Cubes drop onto a sloping plastic ramp above a water sump, and the ramp needs support between its sides. Two of these supports stand in each chamber, lengthwise to the slope. y runs back from the cabinet front, z up.

They stand on pads in the sump at z 136, y 180 and 430, and must straddle an ABS water duct, 43 mm wide about y 312 with its top at z 165.5. The ramp's underside rises at 16 degrees, from z 230 at y 170 to z 307.5 at y 440.

The front part of the ramp is a loose grid with 6 mm slots between its bars; each support stands under the middle of a slot. A cross rib joins the bars. Its downhill face, square to the slope, meets the underside plane at about y 185.5, and the support must stop it from sliding down. The grid lifts out by hand.

Load 40 N each, in drinking water. 6,000 a year.

The load is small and all of it acts in one upright plane, so a flat profile is enough. I cut it from 3 mm food-grade ABS sheet, which needs no mould and can be solvent-cemented to the ABS duct.

The lower edge lies at z 136 from y 170 to 440 and covers both pads. The top edge follows the 16 degree slope. A notch 43.4 mm wide and 29.5 mm high fits over the duct with 0.2 mm on each side, which places the plate front to back while the cement sets. Above the notch about 99 mm of plate remains at its front edge, so 40 N hardly bends it.

A tooth stands 8 mm above the top edge, just downhill of the grid's cross rib, and stops the grid from sliding. At 3 mm thick it has 1.5 mm free on each side in the 6 mm slot, so the grid still lifts off by hand.

CAD program (CadQuery, mm):

```python
"""Ramp bearer. Straddles the water duct and carries the ramp between its sides; its tooth keeps the ice grid from sliding"""

from math import cos, radians, sin, tan
import cadquery as cq

FLOOR = 136
SLOPE = 16
RAMP_AT = (0, 140, 234)
RAMP_DEEP = 12
COMB_RIB = 45
BACK_T = 3
ARM_Y = 312
DUCT_WALL = 2.5
DUCT_HALF = 19
DUCT_H = 24
DUCT_Z = FLOOR + BACK_T
BEARER_Y = (170, 440)

# the ramp lies on this
LEDGE_Y = RAMP_AT[1] + RAMP_DEEP * sin(radians(SLOPE))
LEDGE_Z = RAMP_AT[2] - RAMP_DEEP * cos(radians(SLOPE))

tops = [(y, LEDGE_Z + (y - LEDGE_Y) * tan(radians(SLOPE))) for y in BEARER_Y]
half, catch = DUCT_HALF + DUCT_WALL + 0.2, COMB_RIB - 1.2

tooth = (
    cq.Workplane("YZ", origin=RAMP_AT)
    .transformed(rotate=(0, 0, SLOPE))
    .polyline([(catch - 11, -RAMP_DEEP - 1), (catch, -RAMP_DEEP - 1), (catch, -4), (catch - 8, -4)])
    .close()
    .extrude(BACK_T / 2, both=True)
)
duct = cq.Workplane("XY", origin=(0, ARM_Y, FLOOR)).box(
    2 * BACK_T, 2 * half, DUCT_Z + DUCT_H + DUCT_WALL - FLOOR, centered=(True, True, False)
)
bearer = (
    cq.Workplane("YZ")
    .polyline([(BEARER_Y[0], FLOOR), (BEARER_Y[1], FLOOR), *tops[::-1]])
    .close()
    .extrude(BACK_T / 2, both=True)
    .union(tooth)
    .cut(duct)
)

result = bearer
```
